This housing holds a main joint of a robot arm and carries the next link on a side port. From the output face it takes a 120 x 15 mm roller bearing at 21 mm (eight M5, 105 circle), a turning cup 101 mm across from 50, a 135 x 17 mm gear ring at 78.6 (twelve M6, 120 circle) and a 4 mm plate of equal diameter on top. A motor 105 mm across follows, on a 135 mm flange. The housing starts at 21 mm: the output flange turns before it, with a greased seal ring, 138 to 142 mm across, against its end. A 1.5 mm rubber band, flush at 146 mm, laps the housing up to 25.3 mm.

The port's axis lies at 106 mm, its shoulder 76 mm from the joint axis. A skirt of 136 mm bore, 13 deep, goes over it, with twelve radial M5 screws 7.4 mm from the shoulder and a 4 mm dowel 64 mm off its axis, on the output side. Wires pass from port to motor. The far end slopes down at 22° from 180 mm on the port's side. A rubber rim seals it to a cap, with a lip 3 mm deep in the 137 mm bore. Loads: 300 N m bending, 568 N m peak torque. Yearly need: 1200.

The port needs a chamber for the wires that opens into the barrel above the gear. I make it wider than the spigot's 120 mm bore to save weight, so no steel core could be drawn out. That settles gravity die casting in A356 over a sand core, with the three ends machined.

The barrel is 146 mm outside with 4.5 mm walls, and 5.5 mm remain round the gear, or 4.5 behind the port. One seat of 135.02 mm centres both gear ring and plate, so they can't disagree. Below it the bore steps in to leave metal for the M6 and M5 threads. The port chamber stops short of the gear seat, which keeps a closed wall round the grease.

The spigot has an 8 mm wall, enough for radial M5 threads. They sit at 7.3 mm, 0.1 short of the skirt's holes, so the countersunk screws pull the skirt against the shoulder. The first 4.3 mm of the barrel are turned down to 143 mm for the rubber band.

CAD program (CadQuery, mm):

```python
"""Large shell. T-shaped casting: barrel, side port with its spigot, and the seats of bearing and gear."""

import cadquery as cq

SLIP, SPIGOT_PLAY = 0.02, 0.04  # on the radius of the bearing's seat, and off that of a coupling's spigot
CENTRING = 0.01  # on the radius of a bore that centres gear, motor or a sliding bearing ring
DRAW = 0.1  # a coupling's threads lie so much short of its countersinks, and the screws draw its faces together
LEAD = 0.5  # lead-in chamfer
EDGE = 0.3  # broken edge
PITCH = {5: 0.8, 6: 1}
SEAM_SLANT = 22  # of the shell's open end
BAND_WALL = 1.5


class Gear:
    """Strain wave cup set with a hollow wave generator"""
    size = 40
    d = 135
    width = 17
    circle = 120
    screw = 6
    cup = 28.6


class Roller:
    """Bolted crossed roller bearing"""
    d = 120
    width = 15
    race = 85
    count = 8
    outer_circle = 105
    screw = 5


class Coupling:
    """A skirt over a spigot, with a circle of radial countersunk screws and a dowel that clocks it."""
    r = 73
    skirt = 5
    wall = 8
    depth = 13
    screw = 5
    count = 12
    dowel = 4
    fit = r - skirt
    bore = fit - wall


DOWEL_DEPTH = 5
lengths = dict(roller=18, spline=35)

# z runs along the joint's axis from the output face to the cap; the port for the neighbour looks along +x.
port_x, port_z = 76, 106
wall, web, band, hub, plate, seam = 4.5, 8, 11, 14, 4, 180

r = Coupling.r
room = r - wall
teeth = Gear.size * 2.54 / 2  # pitch radius
z_roller = Coupling.depth + web
z_hub = z_roller + Roller.width
z_cup = z_hub + hub
z_spline = z_cup + Gear.cup
z_carrier = z_spline + Gear.width + plate
z_band = Coupling.depth + 1.3
neck, band_top = r - BAND_WALL, z_band + band
spigot_end = Coupling.depth - 0.3

port_frame = cq.Plane(origin=(port_x, 0, port_z), xDir=(0, 0, -1), normal=(1, 0, 0))


def turned(*corners):
    """A solid of revolution about z, from corners (r, z)."""
    return cq.Workplane("XZ").polyline(corners).close().revolve(360, (0, 0), (0, 1))


def blind_hole(d, depth, drill, drill_depth):
    """Cutter for a threaded or reamed hole with its drilled end. Its z points out of the face."""
    return turned((0, EDGE), (d / 2, EDGE), (d / 2, -depth), (drill / 2, -depth),
                  (drill / 2, -drill_depth), (0, -drill_depth - 0.3 * drill)).val()


def blind_thread(d, depth):
    return blind_hole(d, depth, d - PITCH[d], depth + 1.6 * PITCH[d])


# Barrel, port and spigot
barrel = turned((0, z_roller), (neck - LEAD, z_roller), (neck, z_roller + LEAD), (neck, band_top),
                (r, band_top), (r, seam + 1), (0, seam + 1))
stub = cq.Workplane(port_frame).circle(r - 0.5).extrude(-port_x)
spigot = (
    cq.Workplane(port_frame)
    .circle(Coupling.fit - SPIGOT_PLAY)
    .extrude(spigot_end)
    .faces(">X")
    .chamfer(LEAD)
)
shell = barrel.union(stub).union(spigot)

# The machined inside of a shell, from the output end up. One seat centres both the circular spline and the motor's bearing plate.
mouth, race, cup, seat = Roller.d / 2 + SLIP, Roller.race / 2 + 2, teeth + 0.6, Gear.d / 2 + CENTRING
shell = shell.cut(turned(
    (0, z_roller), (mouth + LEAD, z_roller), (mouth, z_roller + LEAD), (mouth, z_hub),
    (race, z_hub), (race, z_cup - 1), (cup, z_cup - 1), (cup, z_spline),
    (seat, z_spline), (seat, z_carrier - 1), (room, z_carrier - 1 + room - seat),
    (room, seam + 1), (0, seam + 1),
))

# The cored room in the port. It opens into the barrel above the gear, where the wires pass.
wide = r - 0.5 - wall
port_room = (
    cq.Workplane("XZ", origin=(port_x, 0, port_z))
    .polyline([
        (-0.42 * port_x, 0), (-0.42 * port_x, -wide), (-3.5 - wide + Coupling.bore, -wide),
        (-3.5, -Coupling.bore), (Coupling.depth, -Coupling.bore), (Coupling.depth, 0),
    ])
    .close()
    .revolve(360, (0, 0), (1, 0))
    .cut(cq.Workplane("XY").circle(Gear.d / 2 + 4.5).extrude(z_carrier - 1))
)
shell = shell.cut(port_room)

# The slanted plane between shell and rim
above_seam = (
    cq.Workplane("XY", origin=(r, 0, seam))
    .transformed(rotate=(0, -SEAM_SLANT, 0))
    .rect(500, 500)
    .extrude(150)
)
shell = shell.cut(above_seam)

# Bearing threads
bearing_thread = blind_thread(
    Roller.screw, lengths["roller"] - Roller.width + Roller.screw + 0.4 + 1.5 * PITCH[Roller.screw])
shell = shell.cut(
    cq.Workplane(cq.Plane(origin=(0, 0, z_hub), xDir=(1, 0, 0), normal=(0, 0, -1)))
    .polarArray(Roller.outer_circle / 2, 0, 360, Roller.count)
    .eachpoint(lambda place: bearing_thread.moved(place), True)
)

# Spline threads
spline_thread = blind_thread(
    Gear.screw, lengths["spline"] - Gear.width - 2 * plate + 1.5 * PITCH[Gear.screw])
shell = shell.cut(
    cq.Workplane("XY", origin=(0, 0, z_spline))
    .polarArray(Gear.circle / 2, 15, 360, 12)
    .eachpoint(lambda place: spline_thread.moved(place), True)
)

# Radial threads
thread_depth = Coupling.wall + 0.5
radial_thread = cq.Solid.makeCylinder(
    Coupling.screw / 2, thread_depth + EDGE, cq.Vector(-thread_depth, 0, 0), cq.Vector(1, 0, 0))
shell = shell.cut(
    cq.Workplane(port_frame)
    .workplane(offset=Coupling.depth / 2 + 0.9 - DRAW)
    .polarArray(Coupling.fit, 180 / Coupling.count, 360, Coupling.count)
    .eachpoint(lambda place: radial_thread.moved(place), True)
)

# Clocking dowel
dowel_hole = blind_hole(Coupling.dowel, DOWEL_DEPTH, Coupling.dowel - 0.25, DOWEL_DEPTH + 0.6)
shell = shell.cut(
    cq.Workplane(port_frame)
    .workplane(offset=spigot_end)
    .pushPoints([(Coupling.fit - Coupling.wall / 2, 0)])
    .eachpoint(lambda place: dowel_hole.moved(place), True)
)

result = shell
```
